- Carries a servo motor on its machine and holds the shaft's front bearing. 6,000 a year; coolant splash.
- Datum: the mounting face and shaft axis; Z to the rear, Y up.
- Machine: seat 130 square, pilot 110 h7 by 6, four 9 mm holes on a 145 circle at 45°.
- Bearing: outer ring 52, Z 2 to 17. It brings about 610 N radial and 230 N forward.
- A clamp plate presses the ring's rear end. Its face beside the ring lies at Z 16; its three M5 screws come from the front, at radius 42 and 30°, 150° and 270°.
- Shaft: 24.9 across from Z -12.5 back to the bearing, with a circlip that sweeps about 33 across at Z 0.8 to 2. A 25 x 40 x 7 lip seal may be fitted on it.
- Motor frame: 116 bore, joint at Z 14, sealed by 2 mm cord. Four M6 bolts at (56.5, 34) and its quarter turns, heads 10 by 6, below the mounting face. A 3 mm dowel at (25, -61).
- Peak torque 15.2 N m.

The bracket ties three round fits together: machine pilot, bearing and frame. I die-cast it in A380, with cored recesses and six ribs between bearing seat and spigot, and turn the fits.

- The pilot is turned to 109.98. The flange is 11 thick, and its corners are trimmed to 166 across.
- The bearing seat's rim ends at Z 15.8, 0.2 short of the clamp plate, so the screws press on the ring and not on the casting.
- Three pockets sink the M5 heads below the front.
- The tie bolts' recesses are 12 across and 7 deep, which leaves a 6 mm head 1 mm under the mounting face.
- The spigot is 115.94 across and 8 long. Its groove has a 113 root, so the 2 mm cord has 1.5 mm of room and is squeezed by a quarter.
- The seal's seat, 40 by 7, is machined in every bracket; the 26 hole behind it clears the shaft by 0.55 a side.

CAD program (CadQuery, mm):

```python
"""Front bracket."""

from math import cos, radians, sin, tan
import cadquery as cq

SQUARE = 130
HALF = SQUARE / 2
ARM, TUBE_R = 79, 64.5  # the body's section: a tube with four arms
ROOT_R = 2
DRAFT, CORE_DRAFT, STOCK = 1, 2, 0.5  # die castings: outside, inside, and metal left for machining
LEAD_IN, CAST_R = 0.5, 0.5
FRAME_FRONT = 14
TIE_AT = (56.5, 34)
TIE_HOLE = 6.6
DOWEL_AT = (25, -61)
DOWEL_D = 3
DOWEL_DEPTH = 7
SPIGOT_L, SPIGOT_WALL, SPIGOT_PLAY = 8, 4, 0.06
GROOVE_FROM = 2.5
GROOVE_W = 2.8
GROOVE_DEPTH = 1.5
RIB = 3
FLANGE_T, FLANGE_CORNERS, FLANGE_BLEND = 11, 166, 14
MOUNT_CIRCLE, MOUNT_HOLE = 145, 9
RECESS_D, RECESS_DEPTH = 12, 7
PILOT_D, PILOT_H, RIM_R, PILOT_FACE = 109.98, 6, 51.5, -4
BOSS_R, BOSS_FRONT, PLINTH_R, PLINTH_H = 25, -11, 30, 1
SEAL_D, SEAL_FLOOR, SHAFT_HOLE = 40, -4, 26  # seat for the optional 25 x 40 x 7 lip seal
POCKET_ANGLES, POCKET_FROM, POCKET_TO, POCKET_W, POCKET_FLOOR = (30, 150, 270), 34, 50, 16, 2
PLATE_SCREW_R, PLATE_SCREW_HOLE = (POCKET_FROM + POCKET_TO) / 2, 5.5
RIM_CORE_R, RIM_CORE_W, EAR_CORE_AT, CORNER_CORE_AT = 60.9, 3.4, (33, 55.5), (58, 44)
DIMPLE_R, DIMPLE_D, DIMPLE_DEPTH = 33, 4, 2.5
FRONT_BEARING, FRONT_BEARING_AT = (25, 52, 15), 2  # 6205
FRONT_BEARING_END = FRONT_BEARING_AT + FRONT_BEARING[2]
PLATE_HOLE = 45
PLATE_RECESS = 1
PLATE_NIP = 0.2  # rim and bosses stay so far short of the plate, so that it also clamps a ring 0.12 under its width
PLATE_AT = FRONT_BEARING_END - PLATE_RECESS
SEAT_RIM = PLATE_AT - PLATE_NIP
FRONT_SEAT = 116


def turned(point, angle):
    """A point of the XY plane, turned about Z."""
    c, s = cos(radians(angle)), sin(radians(angle))
    return point[0] * c - point[1] * s, point[0] * s + point[1] * c


def polar(r, angle):
    return turned((r, 0), angle)


def pinwheel(point):
    return [turned(point, 90 * k) for k in range(4)]


def lean(height, angle=CORE_DRAFT):
    return height * tan(radians(angle))


def outline(points):
    """A sketch from corners (u, v), or (u, v, radius) where they are rounded."""
    corners = [p[:2] for p in points]
    sketch = cq.Sketch().polygon(corners + corners[:1])
    for u, v, *radius in points:
        if radius:
            sketch = sketch.reset().vertices(cq.selectors.NearestToPointSelector((u, v, 0))).fillet(radius[0])
    return sketch.reset()


def ring(points):
    """Half a section, from corners (r, z), revolved about Z."""
    return cq.Workplane("XZ").placeSketch(outline(points)).revolve(360, (0, 0, 0), (0, 1, 0))


def cross(half=HALF, arm=ARM, tube=TUBE_R, root=ROOT_R):
    """The body's section."""
    return (
        cq.Sketch()
        .circle(tube)
        .rect(2 * half, arm)
        .rect(arm, 2 * half)
        .clean()
        .vertices(cq.selectors.BoxSelector((-HALF, -HALF, -1), (HALF, HALF, 1)))
        .fillet(root)
        .reset()
    )


def pins(points, d, z0, z1, draft=CORE_DRAFT):
    """Drafted rounds, d across at z0 and narrowing toward z1."""
    r = d / 2
    pin = ring([(0, z0), (r, z0), (r - lean(abs(z1 - z0), draft), z1), (0, z1)]).val()
    return cq.Workplane("XY").pushPoints(points).eachpoint(lambda loc: pin.moved(loc), True)


def around(tool, angles):
    """Copies of a tool, turned about Z."""
    shape = tool.val()
    return cq.Workplane("XY").newObject(
        [shape.rotate(cq.Vector(0, 0, 0), cq.Vector(0, 0, 1), a) for a in angles]
    )


def rounded(length, width, radius):
    return cq.Sketch().rect(length, width).vertices().fillet(radius).reset()


def rim_slot(width, z, start=39, end=113):
    """The contour of a rim core at height z."""
    r, w, middle = RIM_CORE_R, width / 2, (start + end) / 2
    return (
        cq.Workplane("XY", origin=(0, 0, z))
        .moveTo(*polar(r + w, start))
        .threePointArc(polar(r + w, middle), polar(r + w, end))
        .threePointArc(turned((r, w), end), polar(r - w, end))
        .threePointArc(polar(r - w, middle), polar(r - w, start))
        .threePointArc(turned((r, -w), start), polar(r + w, start))
        .close()
        .val()
    )


def inside_corners(part):
    """The sharp hollow edges of a casting, which its die must have rounded."""
    solid, hollow = part.val(), []
    for edge in solid.Edges():
        faces = edge.ancestors(solid, "Face").Faces()
        middle = edge.positionAt(0.5)
        first, second = faces[0].normalAt(middle), faces[-1].normalAt(middle)
        if first.getAngle(second) > radians(30) and solid.isInside(middle + (first - second).normalized() * 0.05):
            hollow.append(edge)
    return hollow


def spigot_contour(d, face, way):
    """A bracket's spigot from its chamfered end to the joint face; way is the direction in which it stands."""
    r, end = (d - SPIGOT_PLAY) / 2, face + way * SPIGOT_L
    return [(r - 2 * LEAD_IN, end + way * LEAD_IN), (r, end - way * LEAD_IN), (r, face)]


def cord_groove(d, face, way):
    """Root diameter and the two flanks of a spigot's O-ring groove."""
    return d - 2 * GROOVE_DEPTH, face + way * GROOVE_FROM, face + way * (GROOVE_FROM + GROOVE_W)


def groove_ring(root, z0, z1):
    return ring([(root / 2, z0), (root / 2 + 3, z0), (root / 2 + 3, z1), (root / 2, z1)])


TIE_POINTS = pinwheel(TIE_AT)
MOUNT_POINTS = pinwheel(polar(MOUNT_CIRCLE / 2, 45))
PLATE_SCREW_POINTS = [polar(PLATE_SCREW_R, a) for a in POCKET_ANGLES]
OUTSIDE = FLANGE_CORNERS / 2 + 2  # a radius clear of every corner
PILOT_CONTOUR = [(PILOT_D / 2 - 2 * LEAD_IN, -PILOT_H - LEAD_IN), (PILOT_D / 2, -PILOT_H + LEAD_IN), (PILOT_D / 2, 0), (OUTSIDE, 0)]
SEAL_CONTOUR = [(SEAL_D / 2 + 2 * LEAD_IN, BOSS_FRONT - LEAD_IN), (SEAL_D / 2, BOSS_FRONT + LEAD_IN), (SEAL_D / 2, SEAL_FLOOR), (SHAFT_HOLE / 2, SEAL_FLOOR), (SHAFT_HOLE / 2, 1)]
FRONT_SPIGOT_CONTOUR = spigot_contour(FRONT_SEAT, FRAME_FRONT, 1) + [(OUTSIDE, FRAME_FRONT)]
FRONT_SEAT_CONTOUR = [(POCKET_TO - 1, SEAT_RIM), (FRONT_BEARING[1] / 2 + LEAD_IN, SEAT_RIM), (FRONT_BEARING[1] / 2, SEAT_RIM - LEAD_IN), (FRONT_BEARING[1] / 2, FRONT_BEARING_AT), (PLATE_HOLE / 2 - 1.5, FRONT_BEARING_AT)]


def front_casting():
    """The front bracket as it leaves the die, which parts at the flange face."""
    wall_r, seat_r, boss_top, spigot_end = FRONT_SEAT / 2 - SPIGOT_WALL, FRONT_BEARING[1] / 2, SEAT_RIM + STOCK, FRAME_FRONT + SPIGOT_L
    hole_r, relief_r, joint = SHAFT_HOLE / 2 - STOCK, PLATE_HOLE / 2, FRAME_FRONT + STOCK

    flange = cq.Sketch().rect(SQUARE, SQUARE).circle(FLANGE_CORNERS / 2, mode="i").vertices().fillet(FLANGE_BLEND).reset()
    body = cq.Workplane("XY", origin=(0, 0, -STOCK)).placeSketch(flange).extrude(joint + STOCK, taper=DRAFT)

    # behind the flange only the body's section goes on
    behind = cq.Workplane("XY", origin=(0, 0, FLANGE_T)).placeSketch(cross(half=HALF + 5)).extrude(joint - FLANGE_T, taper=DRAFT)
    body = body.intersect(cq.Workplane("XY").box(2 * SQUARE, 2 * SQUARE, 2 * FLANGE_T).union(behind))

    body = body.cut(cq.Workplane("XY").circle(wall_r + 2).extrude(2 * joint, both=True))
    body = body.union(ring([
        (hole_r - 0.2, -STOCK), (hole_r, SEAL_FLOOR - STOCK), (SEAL_D / 2 - STOCK - 0.3, SEAL_FLOOR - STOCK, 0.8), (SEAL_D / 2 - STOCK, BOSS_FRONT),
        (BOSS_R, BOSS_FRONT, 1), (BOSS_R + 0.4, PILOT_FACE - PLINTH_H, 2.5), (PLINTH_R - 0.5, PILOT_FACE - PLINTH_H), (PLINTH_R + 0.5, PILOT_FACE),
        (RIM_R - 0.6, PILOT_FACE, 0.8), (RIM_R, -PILOT_H, 0.5), (PILOT_D / 2 + STOCK - 0.2, -PILOT_H), (PILOT_D / 2 + STOCK, -STOCK, 0.6),
        (FRONT_SEAT / 2 + 2, -STOCK), (FRONT_SEAT / 2 + 2, joint), (FRONT_SEAT / 2 + STOCK, joint, 0.6), (FRONT_SEAT / 2 + STOCK - 0.2, spigot_end), (wall_r + 0.4, spigot_end),
        (wall_r - 0.4, 0, 2), (seat_r + 4.6, 0, 2), (seat_r + 4, boss_top), (seat_r - STOCK + 0.2, boss_top), (seat_r - STOCK - 0.3, FRONT_BEARING_AT + STOCK, 0.8),
        (relief_r, FRONT_BEARING_AT + STOCK), (relief_r - 0.2, 0, 0.8), (hole_r - 0.15, 0)]))

    # ribs
    rib = (
        cq.Workplane("XY", origin=((seat_r + 2 + wall_r + 1) / 2, 0, -1))
        .rect(wall_r - seat_r - 1, RIB + 0.5)
        .extrude(FLANGE_T + 1, taper=CORE_DRAFT)
    )
    body = body.union(around(rib, [POCKET_ANGLES[0] + 60 * k for k in range(6)]))

    # backs of the pockets
    back = (
        cq.Workplane("XY", origin=(PLATE_SCREW_R - 0.5, 0, -1))
        .placeSketch(rounded(POCKET_TO - POCKET_FROM + 10, POCKET_W + 6, 2))
        .extrude(POCKET_FLOOR + 4, taper=CORE_DRAFT)
    )
    body = body.union(around(back, POCKET_ANGLES))
    body = body.union(pins(PLATE_SCREW_POINTS, 11.5, POCKET_FLOOR + 1, boss_top))

    pocket = (
        cq.Workplane("XY", origin=(PLATE_SCREW_R, 0, PILOT_FACE - 0.5))
        .placeSketch(rounded(POCKET_TO - POCKET_FROM - 1, POCKET_W, 1))
        .extrude(POCKET_FLOOR - PILOT_FACE + 0.5, taper=3)
    )
    body = body.cut(around(pocket, POCKET_ANGLES))
    body = body.cut(pins([(DIMPLE_R, 0), (-DIMPLE_R, 0)], DIMPLE_D, PILOT_FACE, PILOT_FACE + DIMPLE_DEPTH, 5))

    # the rim and the corners are cored from behind
    rim_core = cq.Solid.makeLoft([rim_slot(RIM_CORE_W, joint), rim_slot(RIM_CORE_W - 2 * lean(joint - RIB, 3), RIB)])
    body = body.cut(around(cq.Workplane(obj=rim_core), [90 * k for k in range(4)]))
    body = body.cut(pins(pinwheel(EAR_CORE_AT), 9.5, joint, RIB + 0.5, 3))
    body = body.cut(pins(pinwheel(CORNER_CORE_AT) + pinwheel(CORNER_CORE_AT[::-1]), 6, FLANGE_T, RIB + 0.5, 3))

    # cored leads for the drills
    body = body.cut(pins(MOUNT_POINTS, MOUNT_HOLE - STOCK, FLANGE_T, -STOCK))
    body = body.cut(pins(TIE_POINTS, RECESS_D - STOCK, -STOCK, RECESS_DEPTH - STOCK, 3))
    body = body.cut(pins(TIE_POINTS, TIE_HOLE - STOCK, joint, RECESS_DEPTH + 1, 3))
    body = body.cut(pins(PLATE_SCREW_POINTS, PLATE_SCREW_HOLE - STOCK, boss_top, POCKET_FLOOR + 2))
    return body.newObject(inside_corners(body)).fillet(CAST_R)


part = (
    front_casting()
    .cut(ring(PILOT_CONTOUR + [(OUTSIDE, -PILOT_H - LEAD_IN)]))
    .cut(ring(SEAL_CONTOUR + [(0, 1), (0, BOSS_FRONT - LEAD_IN)]))
    .cut(ring(FRONT_SPIGOT_CONTOUR + [(OUTSIDE, FRONT_SPIGOT_CONTOUR[0][1])]))
    .cut(groove_ring(*cord_groove(FRONT_SEAT, FRAME_FRONT, 1)))
    .cut(ring(FRONT_SEAT_CONTOUR + [(FRONT_SEAT_CONTOUR[-1][0], SEAT_RIM + 1), (FRONT_SEAT_CONTOUR[0][0], SEAT_RIM + 1)]))
)

# drilled from the flange face
part = (
    part.copyWorkplane(cq.Workplane("YX"))
    .pushPoints([(y, x) for x, y in MOUNT_POINTS])
    .hole(MOUNT_HOLE)
    .pushPoints([(y, x) for x, y in TIE_POINTS])
    .cboreHole(TIE_HOLE, RECESS_D, RECESS_DEPTH)
    .pushPoints([(y, x) for x, y in PLATE_SCREW_POINTS])
    .hole(PLATE_SCREW_HOLE)
)

result = (
    part.copyWorkplane(cq.Workplane("XY", origin=(0, 0, FRAME_FRONT)))
    .pushPoints([DOWEL_AT])
    .hole(DOWEL_D, DOWEL_DEPTH)
)
```
